- A small hopper above an extruder receives dried pellets (0.65 kg per litre) through a hose. This part is its upright wall. It should hold at least 2.5 kg, ten minutes' use at 15 kg/h.
- Datum: the hopper's vertical axis, at the upper rim of the cone below. The rim is 126 mm across outside, with a wall of 2.
- A flat lid, 3 thick, closes the top.
- A motor stands 68 left of the axis.
- Behind, a strap 40 wide touches the wall from 40 upward. The lower of its screws is 525 up, with a head 13 across that stands out toward the axis.
- The operator checks the level from the front, through a cover's opening 50 wide and 262 high. Its middle is 13 left of the axis and 196 up. A curved pane, 292 high over 50° of arc, seals the wall there.
- Air pressure 0.1 bar. 20 a year.

The cone's rim sets the diameter: at 126 outside, the wall meets it edge to edge for welding and clears the motor by 5.

The shell is 500 high. With the lid on it ends 15 below the strap's lower screw head, which would otherwise foul it. It holds π/4 x 1.22² x 5 = 5.8 litres, or 3.8 kg, a quarter of an hour at 15 kg/h.

I use 2 mm stainless 304, the same wall as the cone's, so both edges melt evenly. It doesn't rust into the pellets. The blank is laser-cut flat with its slot, then rolled and welded along the back, where the strap covers most of the seam.

The sight slot is 24 wide and 262 high. To the right the cover's opening ends 12 from the axis, so a wider slot would only be hidden there. The pane overlaps it by 15 or more on every side, enough for bonding.

The part in CadQuery (millimetres):

```python
"""Receiver shell."""

import cadquery as cq

SHEET = 2
SIGHT_Z = 3256
SIGHT = (50, 262)
RECEIVER_D = 126
RECEIVER_Z = (3060, 3560)
LEVEL_SLOT = 24


def size(span):
    return span[1] - span[0]


shell = (
    cq.Workplane("XY")
    .circle(RECEIVER_D / 2)
    .circle(RECEIVER_D / 2 - SHEET)
    .extrude(size(RECEIVER_Z))
)

# sight slot, behind the cover's opening
slot = (
    cq.Workplane("XZ", origin=(0, 0, SIGHT_Z - RECEIVER_Z[0]))
    .rect(LEVEL_SLOT, SIGHT[1])
    .extrude(RECEIVER_D)
    .edges("|Y")
    .fillet(5)
)

result = shell.cut(slot)
```
